- Six-pole half of an alternator rotor that has no contact with the shaft. It returns flux from the stator to a still steel core inside it.
- Datum: middle of the stator, positive toward this part's fingertips, in mm.
- Stator: 117 bore, −15 to 15.
- Still core: 91.1 outside, from −23 back to −58. The gap to it should be under 0.5.
- Still coil: 88 across, −22 to 22.
- The only support is a non-magnetic ring, 98.96 outside, from −6 to 6. It comes from the other half, whose six poles stand midway between these.
- Housing bosses begin at −58.
- Speed up to 10,000 rpm; the rotor is balanced as a whole.
- 30,000 needed each year.

With a still core in the middle there can be no disc, so the fingers grow from a ring. Its 92 mm bore runs 0.45 mm from the core. The two faces overlap for 20 mm, which gives π × 91.5 × 20 = 5,750 mm² for the flux to cross. The ring is 5 to 6 mm thick between fingers, except at its edges, and its back lies at −44, 14 mm clear of the housing.

The fingers taper to about 12 mm at their tips and run at 116 mm diameter, 0.5 mm inside the stator. Under them a 99 mm seat with a shoulder sets the claw on the supporting ring.

C10C steel suits both flux and forging. The forging has draft and round corners, and is then turned. Bore and pole faces are finished last, on the joined rotor, because joining would move them. Three 6 mm spots on the back are for balancing.

The model, in FreeCAD:

```python
"""Carried claw."""

import FreeCAD as App
import Part
from FreeCAD import Vector
from math import cos, radians, sin, tan

POLE_PAIRS = 6
AIR_GAP = 0.5
STATOR_BORE_R, STACK = 58.5, 15
ROTOR_R = STATOR_BORE_R - AIR_GAP
CLAW_BORE_R = 46
CARRIED_BACK = 44
RING_R = 49.5
RING_HALF = 6
CLAW_PARTING = -32
CARRIED_SPOTS = (51, 6)
SPOT_DEPTH = 2
BOBBIN_HALF = 22


def slope(degrees):
    return tan(radians(degrees))


def polar(radius, degrees):
    return radius * cos(radians(degrees)), radius * sin(radians(degrees))


def outline(*corners):
    """A closed wire through corners (x, y) or (x, y, radius)."""
    points = [Vector(corner[0], corner[1], 0) for corner in corners]
    bends = []
    for i, (x, y, *radius) in enumerate(corners):
        point = points[i]
        if radius:
            before = (points[i - 1] - point).normalize()
            after = (points[(i + 1) % len(points)] - point).normalize()
            half = before.getAngle(after) / 2
            reach = radius[0] / tan(half)
            middle = point + (before + after).normalize() * (radius[0] / sin(half) - radius[0])
            bends.append((point + before * reach, middle, point + after * reach))
        else:
            bends.append((point,))
    edges = []
    for bend, following in zip(bends, bends[1:] + bends[:1]):
        if len(bend) == 3:
            edges.append(Part.Arc(*bend).toShape())
        edges.append(Part.LineSegment(bend[-1], following[0]).toShape())
    return Part.Wire(edges)


def turned(*corners):
    """A half section through (radius, z) or (radius, z, corner radius), revolved about Z."""
    section = Part.Face(outline(*corners))
    section.rotate(Vector(0, 0, 0), Vector(1, 0, 0), 90)
    return section.revolve(Vector(0, 0, 0), Vector(0, 0, 1), 360)


def claw_forging(back, inside, floors):
    """An open ring with fingers toward +Z, and a V-shaped gap between each two fingers. floors: (z, radius) along a gap's bottom."""
    tip, widest = STACK + 1, ROTOR_R + 3.6
    claw = turned((widest - 1.5, back, 2), (widest, CLAW_PARTING), (ROTOR_R + 0.85, tip, 2), (52.5, tip, 2), (RING_R - 1, RING_HALF), *inside)
    sections = []
    for z, floor in floors:
        width = 37.5 + 2 * (CLAW_PARTING + abs(z - CLAW_PARTING)) * slope(18)
        section = outline((floor, -width / 2, 3), (70, -width / 2, 3), (70, width / 2, 3), (floor, width / 2, 3))
        section.translate(Vector(0, 0, z))
        sections.append(section)
    gap = Part.makeLoft(sections, True, True)
    for k in range(POLE_PAIRS):
        claw = claw.cut(gap.rotated(Vector(0, 0, 0), Vector(0, 0, 1), 360 / POLE_PAIRS * k))
    return claw


def claw_envelope(back, *inside):
    """What machining leaves of a claw: its outside, its tips and the seat of the joining ring. The gap faces are trued last, on the welded rotor."""
    return turned(*inside, (ROTOR_R - 3, back), (ROTOR_R, back + 3), (ROTOR_R, STACK), (RING_R, STACK), (RING_R, -RING_HALF))


def spot_places(spots):
    """Behind every second finger."""
    return [polar(spots[0], 180 / POLE_PAIRS + 120 * k) for k in range(3)]


def balancing_spots(spots, back):
    """The balancing machine drills one or two of the three deeper, by as much as each rotor needs"""
    radius, floor = spots[1] / 2, back + SPOT_DEPTH
    spot = turned((0, back), (radius, back), (radius, floor), (0, floor + radius / slope(59)))
    return [spot.translated(Vector(x, y, 0)) for x, y in spot_places(spots)]


def carried_forging():
    back = -CARRIED_BACK - 1
    inside = [(CLAW_BORE_R + 1, -16), (CLAW_BORE_R - 1, -19), (CLAW_BORE_R - 2.4, CLAW_PARTING), (CLAW_BORE_R - 1, back, 1.5)]
    return claw_forging(back, inside, [(back, 51), (CLAW_PARTING, 52.2), (-BOBBIN_HALF - 2, 51), (-BOBBIN_HALF + 1, 41), (STACK + 2, 38)])


claw = carried_forging().common(
    claw_envelope(-CARRIED_BACK, (CLAW_BORE_R, -RING_HALF), (CLAW_BORE_R, 1 - CARRIED_BACK), (CLAW_BORE_R + 1, -CARRIED_BACK))
)
for spot in balancing_spots(CARRIED_SPOTS, -CARRIED_BACK):
    claw = claw.cut(spot)

result = claw
Part.show(result)
```
